Please design the closure for a row of eight PCR tubes, 20 million a year. Take the plane of the tube rims as datum. The mouths are 9 mm apart and the rims 7.0 mm across. Each mouth narrows from 6.1 mm to a retaining ring 5.05 mm across, 1.9 below the datum. The sealing bore, 5.10 ± 0.02 mm, is 2.4 below.

Seal with 0.06 to 0.14 mm of squeeze on the diameter. A heated lid presses on the closure at 105 °C while 2 bar inside lifts each place with 4.1 N. Optics look down through each place and need 3 mm clear. A thumb closes each with 15 N at most; gloved fingers open the row with 10 N at most. The next row is 9 mm away, and there is 10 mm of room beyond each end axis. The user must recognise place 1. Only clean, non-leaching material may face the sample.

Eight seals pulled together would need far more than 10 N, so the strip peels from an end tab, one cap at a time. The tabs reach 8.5 mm from the end axes. Pairs of bowed straps, 0.4 mm thick against 0.7 mm for the tops, bend between the caps and take up pitch error.

Each plug carries a 5.2 mm bead with its crown 2.4 mm down. Held to ±0.02 mm, it gives the squeeze asked for. The plug is hollow and its lip springs inward past the retaining ring. The flat top then stops on the rim, so diameter errors don't change its height.

A window 3.8 mm across and 0.3 mm thick sits 0.1 mm below the lid's contact face. One clipped tab corner marks place 1.

The strip is injection moulded in clear medical polypropylene. Core pins leave the hollows first, so the beads can flex out of one-piece bushes with no parting line across the seal. Tab strength and peel force need testing.

CAD program (FreeCAD, mm):

```python
"""Cap strip. The underside of the tops, which lands on the rims, is z = 0."""

import FreeCAD as App
import Part
from FreeCAD import Vector
from math import radians, sqrt, tan

COUNT = 8
PITCH = 9  # pitch 9: block wells and eight-channel pipettes
DRAFT = 0.5
EDGE_R = 0.15
TOP_T = 0.7
TOP_D = 7.6  # also the width of the tabs
PLUG_D, PLUG_H, ROOT_R = 4.95, 2.6, 0.2
BEAD_D, BEAD_H = 5.2, 0.9
STEP, STEP_ANGLE = 0.05, 35  # the bead starts with a step and swells from there to its crown, just over the nose
NOSE_R = 0.2
PLUG_WALL = 0.25  # the hollow flares with the bead and leaves it a springy lip
HOLLOW_DRAFT = 4  # thickens the wall toward its root
WINDOW_T = 0.3  # for optical reading
RECESS_D, RECESS_H, RECESS_DRAFT = 4, 0.1, 45  # keeps thumb and lid off the window
STRAP_T = 0.4
STRAP_W, STRAP_R, STRAP_ROOT_R = 0.8, 2.1, 0.3  # a pair of bows between each two tops, which give along the row
TAB_REACH = 8.5  # from the end cap's axis
TAB_R = 1.5
TAB_CLIP = 3  # off the back corner of the first tab, to mark place 1
PIN_D, PIN_H, PIN_AT, PIN_DRAFT = 0.6, 0.9, 6, 3
SPAN = (COUNT - 1) * PITCH
SLOPE = tan(radians(DRAFT))
Z = Vector(0, 0, 1)


def row():
    """The eight places, centred on the origin."""
    return [Vector(i * PITCH - SPAN / 2, 0, 0) for i in range(COUNT)]


def gaps():
    """The seven places between them."""
    return [place + Vector(PITCH / 2, 0, 0) for place in row()[:-1]]


def arc(start, end, centre):
    """The shorter arc from start to end around centre."""
    middle = (start - centre) + (end - centre)
    middle.normalize()
    return Part.Arc(start, centre + middle * (start - centre).Length, end).toShape()


def toward(centre, point, distance):
    """The point at a distance from centre, in the direction of another point."""
    direction = point - centre
    direction.normalize()
    return centre + direction * distance


def plug_outside():
    """One plug with its sealing bead, as a solid hanging from z = 0."""
    neck, crown = Vector(PLUG_D / 2, 0, BEAD_H - PLUG_H), Vector(BEAD_D / 2, 0, NOSE_R - PLUG_H)
    step = neck + Vector(STEP, 0, -STEP / tan(radians(STEP_ANGLE)))
    root = Vector(PLUG_D / 2 + (PLUG_H - BEAD_H - ROOT_R) * SLOPE, 0, -ROOT_R)
    toe, nose = Vector(root.x + ROOT_R, 0, 0), Vector(BEAD_D / 2 - NOSE_R, 0, -PLUG_H)
    swell = crown.x - step.x
    swell_r = (swell**2 + (step.z - crown.z) ** 2) / (2 * swell)  # upright at the crown
    profile = Part.Wire([
        Part.makePolygon([root, neck, step]),
        arc(step, crown, Vector(crown.x - swell_r, 0, crown.z)),
        arc(crown, nose, Vector(nose.x, 0, crown.z)),
        Part.makePolygon([nose, Vector(0, 0, -PLUG_H), Vector(0, 0, 0), toe]),
        arc(toe, root, Vector(toe.x, 0, root.z)),
    ])
    return Part.Face(profile).revolve(Vector(0, 0, 0), Z, 360)


def plug_inside():
    """The hollow of one plug, up to its window."""
    ceiling = TOP_T - RECESS_H - WINDOW_T
    lip, neck = Vector(BEAD_D / 2 - PLUG_WALL, 0, -PLUG_H), Vector(PLUG_D / 2 - PLUG_WALL, 0, BEAD_H - PLUG_H)
    corner = Vector(neck.x - (ceiling - neck.z) * tan(radians(HOLLOW_DRAFT)), 0, ceiling)
    bottom = Vector(0, 0, -PLUG_H)
    profile = Part.makePolygon([bottom, lip, neck, corner, Vector(0, 0, ceiling), bottom])
    hollow = Part.Face(profile).revolve(Vector(0, 0, 0), Z, 360)
    rim = [e for e in hollow.Edges if isinstance(e.Curve, Part.Circle) and abs(e.CenterOfMass.z - ceiling) < 1e-4]
    return hollow.makeFillet(EDGE_R, rim)


def end_top(corners, inner):
    """An end top with its grip tab: the corners in order, closed by a half circle through inner."""
    outline = Part.Wire([
        Part.makePolygon(corners),
        Part.Arc(corners[-1], inner, corners[0]).toShape(),
    ])
    top = Part.Face(outline).extrude(Vector(0, 0, TOP_T))
    uprights = [
        e for e in top.Edges
        if e.BoundBox.ZLength > TOP_T / 2 and abs(e.CenterOfMass.x) > SPAN / 2 + 1
    ]
    return top.makeFillet(TAB_R, uprights)


def strap():
    """The back bow of one gap, with its roots rounded into the tops on both sides."""
    top, bow = Vector(PITCH / 2, 0, 0), Vector(0, TOP_D / 2 - STRAP_R, 0)

    def root_centre(bow_r):
        """Where a root's centre is, at bow_r from the bow's centre."""
        top_r = TOP_D / 2 + STRAP_ROOT_R
        between = top - bow
        distance = between.Length
        between.normalize()
        along = (bow_r**2 - top_r**2 + distance**2) / (2 * distance)
        return bow + between * along + Z.cross(between) * sqrt(bow_r**2 - along**2)

    inner_r = STRAP_R - STRAP_W
    outer, inner = root_centre(STRAP_R + STRAP_ROOT_R), root_centre(inner_r - STRAP_ROOT_R)
    outer_bow, outer_top = toward(bow, outer, STRAP_R), toward(top, outer, TOP_D / 2)
    inner_bow, inner_top = toward(bow, inner, inner_r), toward(top, inner, TOP_D / 2)
    right = [
        arc(outer_bow, outer_top, outer),
        arc(outer_top, inner_top, top),
        arc(inner_top, inner_bow, inner),
    ]
    left = [e.mirror(Vector(0, 0, 0), Vector(1, 0, 0)) for e in reversed(right)]
    under = arc(inner_bow, Vector(-inner_bow.x, inner_bow.y, 0), bow)
    over = arc(Vector(-outer_bow.x, outer_bow.y, 0), outer_bow, bow)
    outline = Part.Wire(right + [under] + left + [over])
    return Part.Face(outline).extrude(Vector(0, 0, STRAP_T))


outside, inside = plug_outside(), plug_inside()

# grip tabs and flat tops
x, y, reach = SPAN / 2, TOP_D / 2, SPAN / 2 + TAB_REACH
first = end_top(
    [
        Vector(-x, y, 0),
        Vector(-reach + TAB_CLIP, y, 0),
        Vector(-reach, y - TAB_CLIP, 0),
        Vector(-reach, -y, 0),
        Vector(-x, -y, 0),
    ],
    Vector(-x + TOP_D / 2, 0, 0),
)
last = end_top(
    [Vector(x, -y, 0), Vector(reach, -y, 0), Vector(reach, y, 0), Vector(x, y, 0)],
    Vector(x - TOP_D / 2, 0, 0),
)
parts = [last] + [Part.makeCylinder(TOP_D / 2, TOP_T, place) for place in row()[1:-1]]

# flush with the tops
back = strap()
front = back.rotated(Vector(0, 0, 0), Z, 180)
for place in gaps():
    at = place + Vector(0, 0, TOP_T - STRAP_T)
    parts += [back.translated(at), front.translated(at)]

parts += [outside.translated(place) for place in row()]

# a pin under each tab
pin_tip_r = PIN_D / 2 - PIN_H * tan(radians(PIN_DRAFT))
for pin_x in (-SPAN / 2 - PIN_AT, SPAN / 2 + PIN_AT):
    parts.append(Part.makeCone(PIN_D / 2, pin_tip_r, PIN_H, Vector(pin_x, 0, 0), Vector(0, 0, -1)))

strip = first.fuse(parts).removeSplitter()

# a recess over each window
recess_floor_r = RECESS_D / 2 - RECESS_H * tan(radians(RECESS_DRAFT))
recess = Part.makeCone(recess_floor_r, RECESS_D / 2, RECESS_H, Vector(0, 0, TOP_T - RECESS_H))
strip = strip.cut([s.translated(place) for place in row() for s in (inside, recess)])

result = strip
Part.show(result)
```
